Four strings end at this part, which passes their vibration into a ukulele's thin wooden top. The datum is the saddle's centre on the top's surface. The saddle, 52.6 mm long, 2.96 mm thick and 7.5 mm high with round ends, must stand with its crown 10.5 mm above the top and lift out without tools. Strings of 0.55 to 0.8 mm lie 14.5 mm apart and leave toward the neck almost level, pulling 180 N in all for years. Players fasten new ones by hand. Under the top, a stiffening plate of 104 x 36 mm is centred 6.3 mm behind the datum, and the part should stay within its outline. Mass here dulls the sound. 2,000 a year.

Glue alone holds it, so the footprint comes first: 87 x 24 mm, about 2,080 mm². Shear is 180 / 2,080 = 0.09 MPa. Tipping adds 180 x 10.5 / 8,352 = 0.23 MPa at the rear edge. Both are far below what wood glue carries.

It is routed from rosewood. Only the middle 58 mm is 7.5 mm high; the wings are thinned to 3 mm to save mass.

The saddle slot is 3 mm wide and 4.5 mm deep, a snug fit with round ends to suit the cutter. Behind it a valley opens toward an 8 mm tie block with four 1.5 mm holes, 4.5 mm up. From there the strings rise about 33 degrees and press the saddle down. The valley's 45 degree ramp keeps clear of them.

The model, in FreeCAD:

```python
"""Bridge. The origin is the middle of its underside, 6.3 mm behind the saddle's centre; Y points toward the neck, Z up from the top."""

import math
import FreeCAD as App
import Part
from FreeCAD import Vector

OUTLINE = [(250, 12), (71, 102), (195, 15), (42, -67), (120, 14), (45, 50), (63, 54)]
SCALE = 384.2
BODY_FRET = 14
BRIDGE_L, BRIDGE_W, BRIDGE_Y, BRIDGE_R = 87, 24, 104, 3
WING_H, MIDDLE_L, MIDDLE_H, COVE_R = 3, 58, 7.5, 1.5
TIE_W, VALLEY_W, RAMP_W = 8, 2.5, 4.5
SADDLE_L = 53
SADDLE_T = 3
COMPENSATION = 2.5
SADDLE_SEAT = 3
TIE_HOLE_D = 1.5
TIE_HOLE_Z = 4.5
STRINGS = (0.6, 0.8, 0.7, 0.55)
BRIDGE_PITCH = 14.5
X, Y, Z = Vector(1, 0, 0), Vector(0, 1, 0), Vector(0, 0, 1)


def cos(a):
    return math.cos(math.radians(a))


def body_length():
    """The length of the outline, from the tail to the end of its last arc."""
    y, heading = 0, 0
    for radius, turn in OUTLINE:
        y += math.copysign(radius, turn) * (cos(heading) - cos(heading + turn))
        heading += turn
    return y


BODY_L = body_length()
NUT_Y = SCALE * (1 - 2 ** (-BODY_FRET / 12))
SADDLE_Y = BODY_L + NUT_Y - SCALE - COMPENSATION - BRIDGE_Y  # from the bridge's middle
ACROSS = [k - (len(STRINGS) - 1) / 2 for k in range(len(STRINGS))]
TIE_Y = -BRIDGE_W / 2


def edges_along(shape, axis):
    """The straight edges of a prism that run along the axis."""
    return [e for e in shape.Edges if abs(e.tangentAt(e.FirstParameter).dot(axis)) > 0.999]


def valley():
    """The space between tie block and saddle, where the strings dive into their holes."""
    wall = TIE_Y + TIE_W
    points = [
        (wall, MIDDLE_H),
        (wall, WING_H),
        (wall + VALLEY_W, WING_H),
        (wall + VALLEY_W + RAMP_W, MIDDLE_H),
        (wall, MIDDLE_H),
    ]
    section = Part.Face(Part.makePolygon([Vector(-BRIDGE_L, y, z) for y, z in points]))
    solid = section.extrude(X * (2 * BRIDGE_L))
    floor = [e for e in edges_along(solid, X) if abs(e.CenterOfMass.z - WING_H) < 1e-6]
    return solid.makeFillet(COVE_R, floor)


def saddle_slot():
    """The round-ended slot for the saddle, open at the top."""
    r = SADDLE_T / 2
    c = SADDLE_L / 2 - r
    a, b = Vector(-c, -r, 0), Vector(c, -r, 0)
    d, e = Vector(c, r, 0), Vector(-c, r, 0)
    outline = Part.Wire([
        Part.LineSegment(a, b).toShape(),
        Part.Arc(b, Vector(c + r, 0, 0), d).toShape(),
        Part.LineSegment(d, e).toShape(),
        Part.Arc(e, Vector(-c - r, 0, 0), a).toShape(),
    ])
    slot = Part.Face(outline).extrude(Z * MIDDLE_H)
    return slot.translated(Vector(0, SADDLE_Y, SADDLE_SEAT))


bridge = Part.makeBox(BRIDGE_L, BRIDGE_W, MIDDLE_H, Vector(-BRIDGE_L / 2, -BRIDGE_W / 2, 0))
bridge = bridge.makeFillet(BRIDGE_R, edges_along(bridge, Z))

# the wings
wing = Part.makeBox(BRIDGE_L, 2 * BRIDGE_W, MIDDLE_H, Vector(-BRIDGE_L / 2, -BRIDGE_W, 0))
wing = wing.makeFillet(COVE_R, edges_along(wing, Y))
for s in (-1, 1):
    bridge = bridge.cut(wing.translated(Vector(s * (MIDDLE_L + BRIDGE_L) / 2, 0, WING_H)))

bridge = bridge.cut(valley())
bridge = bridge.cut(saddle_slot())

for k in ACROSS:
    start = Vector(k * BRIDGE_PITCH, TIE_Y, TIE_HOLE_Z)
    bridge = bridge.cut(Part.makeCylinder(TIE_HOLE_D / 2, TIE_W + COVE_R, start, Y))

result = bridge.removeSplitter()
Part.show(result)
```
